Two hand-turned M4 x 0.25 stainless screws aim an optical head, and each needs a nut that runs smoothly for years. Both nuts are the same. Heights count from the face that the nut sits on. Below it is a 6 mm reamed hole in aluminium, through 7 mm of plate in one place and 12 mm in the other; in the second place the face ends 4 mm from the axis on one side. A nylon brake tip, 1.5 mm across, must reach the screw's thread from the side, 3.5 mm below the face. Above, the knob has a skirt with a 6.2 mm bore, 5 mm deep. Its rim stands at 3.4 mm at mid travel and must come to a stop after 1.9 mm inward. The screw pushes with up to 30 N. That makes 400 a year.

So fine a thread wants a long nut in a metal that runs well against stainless steel, so this is a phosphor bronze bush and not a thread cut in the aluminium. The thread runs through all 13 mm.

The barrel is 5.95 mm across and 7 mm long, a slip fit to be bonded; a press fit would squeeze the thread shut. The collar is 1.5 mm thick, which puts the knob's stop exactly 1.9 mm below mid travel, and 8 mm across, as much as the narrow face allows. Above it a 6 mm neck rises inside the knob's skirt to 6 mm and keeps 0.5 mm from the skirt's floor when the knob is down.

A 2 mm cross hole lets the brake tip through. Seat and bore are turned in one chucking. The thread is tapped last, across the hole, so that no burr stays in it, and the outside is nickel-plated.

The part in build123d (millimetres):

```python
"""Bush."""

from build123d import *

BREAK = 0.3
GLUE = 0.05  # play of a bonded round seat
PLATE_T = 7
FINE_D = 4
BUSH_D, COLLAR_D, COLLAR_T, BUSH_OUT = 6, 8, 1.5, 6
DRAG_HOLE = 2
DOWN = (Align.CENTER, Align.CENTER, Align.MAX)
UP = (Align.CENTER, Align.CENTER, Align.MIN)


def bore(d, depth):
    """A flat-bottomed hole down from the current places."""
    Cylinder(d / 2, depth, align=DOWN, mode=Mode.SUBTRACT)


with BuildPart() as bush:
    Cylinder((BUSH_D - GLUE) / 2, PLATE_T, align=DOWN)
    Cylinder(COLLAR_D / 2, COLLAR_T, align=UP)
    Cylinder(BUSH_D / 2, BUSH_OUT, align=UP)
    ends = bush.edges().sort_by(Axis.Z)
    chamfer([ends[0], ends[-1]], BREAK)
    Hole(FINE_D / 2)
    with Locations(Plane.YZ.offset(BUSH_D / 2)), Locations((0, -PLATE_T / 2)):
        bore(DRAG_HOLE, BUSH_D / 2)

result = bush.part
```
